Service staff open this lid to reach the encoder at the back of a servo motor. It closes a round aluminium cover whose rear face is the datum: about 91 mm across, with an 86 mm bore 6 mm deep, whose first 1 mm is a lead-in that opens to 87 mm at the mouth, and four M3 screws on a 92.5 mm circle, which also hold the cover itself. Wires inside, within a 75 mm circle, come to 1.5 mm from the datum. The joint must keep out water jets and oil mist after repeated opening, at up to 105 °C, and a stuck lid must come off without damage to the sealing faces. 6,000 are needed a year.

Repeated opening speaks for an O-ring on a spigot rather than a flat gasket: its squeeze comes from the diameters and not from how hard the screws are pulled. The spigot is 5.5 mm long with 0.06 mm of play in the bore. Its groove, 82.6 mm at the floor, squeezes a 2 mm cord by 15 %.

I die cast the lid in A380 and turn only the spigot and the face round it. The plate is 3 mm thick and 91 mm across, with four 8 mm ears for the screws. The spigot is hollow, 79 mm inside, so the wires keep their room.

An O-ring lid sticks, so two notches 1.2 mm deep are cut under the rim for a screwdriver. They stop 43.3 mm from the axis. That is 0.2 mm inside the edge of the bore's lead-in, at 43.5 mm, but the sealing face lies at 43 mm and starts 1 mm down, so the blade cannot reach it or the seal. It can mark the edge of the lead-in, and a burr there must be smoothed off before the lid goes back, or it may cut the O-ring.

The part in FreeCAD (millimetres):

```python
"""Cover lid."""

from math import acos, cos, degrees, radians, sin, tan

import FreeCAD as App
import Part
from FreeCAD import Vector

STOCK = 0.5  # left on castings where they are machined
CORE_DRAFT = 3
LEAD = 0.5  # lead-in chamfers
CLEAR = {2.5: 2.7, 3: 3.4, 4: 4.5, 5: 5.5}
SPIGOT_D = 86
SPIGOT_PLAY = 0.06
SPIGOT_L = 5.5
SPIGOT_BORE = 79
ORING_CORD = 2
ORING_AT = 2.5
ORING_GROOVE = 3
ORING_FLOOR_D = 82.6
BOSS_CIRCLE = 92.5
LID_D, LID_T, EAR_D = 91, 3, 8
EAR_BLEND = 1
PRY_D, PRY_DEPTH, PRY_FROM = 12.7, 1.2, 43.3  # two notches under the lid's rim take a screwdriver
PAD_LEAN = 22.5
UP = Vector(0, 0, 1)


def polar(r, angle, z=0):
    return Vector(r * cos(radians(angle)), r * sin(radians(angle)), z)


def bolt_circle(d, count, start=0):
    return [polar(d / 2, start + 360 * k / count) for k in range(count)]


def corners(w, h):
    return [(-w / 2, -h / 2), (w / 2, -h / 2), (w / 2, h / 2), (-w / 2, h / 2)]


def lean(height, angle=CORE_DRAFT):
    return height * tan(radians(angle))


def toward(start, end, distance):
    return start + (end - start).normalize() * distance


def section(points):
    """The half section of a round piece, through (r, z)."""
    points = [Vector(r, 0, z) for r, z in points]
    return Part.Face(Part.makePolygon(points + points[:1]))


def revolve(face):
    return face.revolve(Vector(0, 0, 0), UP, 360)


def spigot(z, way, length=SPIGOT_L, play=SPIGOT_PLAY):
    """A spigot's outside, from its shoulder at z to its tip."""
    r = (SPIGOT_D - play) / 2
    return [(r, z), (r, z + way * (length - LEAD)), (r - LEAD, z + way * length)]


def oring_groove(z):
    return section([(r + ORING_FLOOR_D / 2 + ORING_CORD / 2, z + w) for r, w in corners(ORING_CORD, ORING_GROOVE)])


def lid_outline(z):
    """The drafted rim at height z, with its four ears blended in."""
    inset = lean(z + STOCK)  # the draft starts at the cast underside
    rim, ear, blend = LID_D / 2 - inset, EAR_D / 2 - inset, EAR_BLEND + inset
    # the blends' centres, by the triangle of lid, ear and blend
    a, b, c = BOSS_CIRCLE / 2, LID_D / 2 + EAR_BLEND, EAR_D / 2 + EAR_BLEND
    turn = degrees(acos((a**2 + b**2 - c**2) / (2 * a * b)))
    centre = Vector(0, 0, z)
    edges = []
    for angle in (45, 135, 225, 315):
        boss = polar(a, angle, z)
        before, after = polar(b, angle - turn, z), polar(b, angle + turn, z)
        p1, p2 = toward(before, centre, blend), toward(before, boss, blend)
        p3, p4 = toward(after, boss, blend), toward(after, centre, blend)
        edges += [
            Part.Arc(p1, toward(before, (p1 + p2) * 0.5, blend), p2).toShape(),
            Part.Arc(p2, polar(a + ear, angle, z), p3).toShape(),
            Part.Arc(p3, toward(after, (p3 + p4) * 0.5, blend), p4).toShape(),
            Part.Arc(p4, polar(rim, angle + 45, z), polar(rim, angle + 90 - turn, z)).toShape(),
        ]
    return Part.Wire(edges)


BOSSES = bolt_circle(BOSS_CIRCLE, 4, 45)
PRY_NOTCHES = bolt_circle(2 * PRY_FROM + PRY_D, 2, 90 - PAD_LEAN)

lid = Part.makeLoft([lid_outline(0), lid_outline(LID_T)], True, True)
lid = lid.makeFillet(0.6, [e for e in lid.Edges if e.BoundBox.ZMin > LID_T - 0.001])
lid = lid.fuse(revolve(section([(0, 0), *spigot(0, -1), (0, -SPIGOT_L)]))).removeSplitter()

# the cast bore, rounded at its floor
depth = SPIGOT_L + STOCK
bore = Part.makeCone(SPIGOT_BORE / 2, SPIGOT_BORE / 2 - 0.4, depth, Vector(0, 0, -depth))
bore = bore.makeFillet(1, [e for e in bore.Edges if e.CenterOfMass.z > -0.001])
lid = lid.cut(bore)

lid = lid.cut(revolve(oring_groove(-ORING_AT)))
for p in BOSSES:
    lid = lid.cut(Part.makeCylinder(CLEAR[3] / 2, 3 * LID_T, p - UP * LID_T))
for p in PRY_NOTCHES:
    lid = lid.cut(Part.makeCylinder(PRY_D / 2, PRY_DEPTH, p))

result = lid
Part.show(result)
```
